Under each foot of a vehicle's lifting guard, two M8 bolts come down through a 30 mm wide aluminium rail, 42 mm apart on its centreline, and end 19 mm below it. The rail's underside has an open slot 8.2 mm wide, with lips only 2.5 mm thick. The bolts run in steel sleeves of 11 mm outside and 8.4 mm inside diameter, which end flush with that underside. This part passes the nuts' load into rail and sleeves. The bolts are tightened to 10 N·m, and a lift pulls a foot up with at most 2,400 N. Cables hang 20 mm below the rail, and part, washers and nuts must stay above them. Four are needed a year, for use in sea water. Bolts and sleeves are stainless, and each rail has a zinc anode.

A nut and washer alone would rest on the slot's thin lips. A flat bar of 60 x 28 x 6 mm bridges the slot and bears on almost the rail's whole width, with one bar for both bolts.

At 10 N·m a bolt pulls about 10 / (0.2 x 0.008) = 6,250 N. That goes into the sleeve's end and not into the hollow rail. Round the 9 mm hole the sleeve touches about 31 mm², so the bar sees some 200 MPa. This decides for 6061-T6, with a yield near 276 MPa, over a softer grade. The lift adds at most 1,200 N a bolt, well under the preload, so the joint stays shut.

The bar is laser-cut with 6 mm corners and two holes 42 mm apart. With washer and lock nut the stack hangs about 17 mm below the rail, so the bolts reach right through the nuts and all stays just clear of the cables. Its contacts are left bare, so that the rail's zinc guards the bar too against the stainless steel.

The model, in CadQuery:

```python
"""Guard backing bar."""

import cadquery as cq

GUARD_FOOT = (60, 28, 10)
GUARD_BOLT = 21
GUARD_BACKER_T = 6
CLEAR = {3: 3.4, 4: 4.5, 5: 5.5, 6: 6.6, 8: 9, 10: 10.5, 16: 16.5}


def guard_strip(t):
    return (
        cq.Workplane("XY")
        .rect(*GUARD_FOOT[:2])
        .extrude(t)
        .edges("|Z")
        .fillet(6)
        .cut(
            cq.Workplane("XY")
            .pushPoints([(GUARD_BOLT, 0), (-GUARD_BOLT, 0)])
            .circle(CLEAR[8] / 2)
            .extrude(t)
        )
    )


def make_guard_backing_bar():
    """Carries the rail on its whole width. The bolts, at 10 N m, pull it against sleeves in the rail, not against the slot's lips."""
    return guard_strip(GUARD_BACKER_T)


result = make_guard_backing_bar()
```
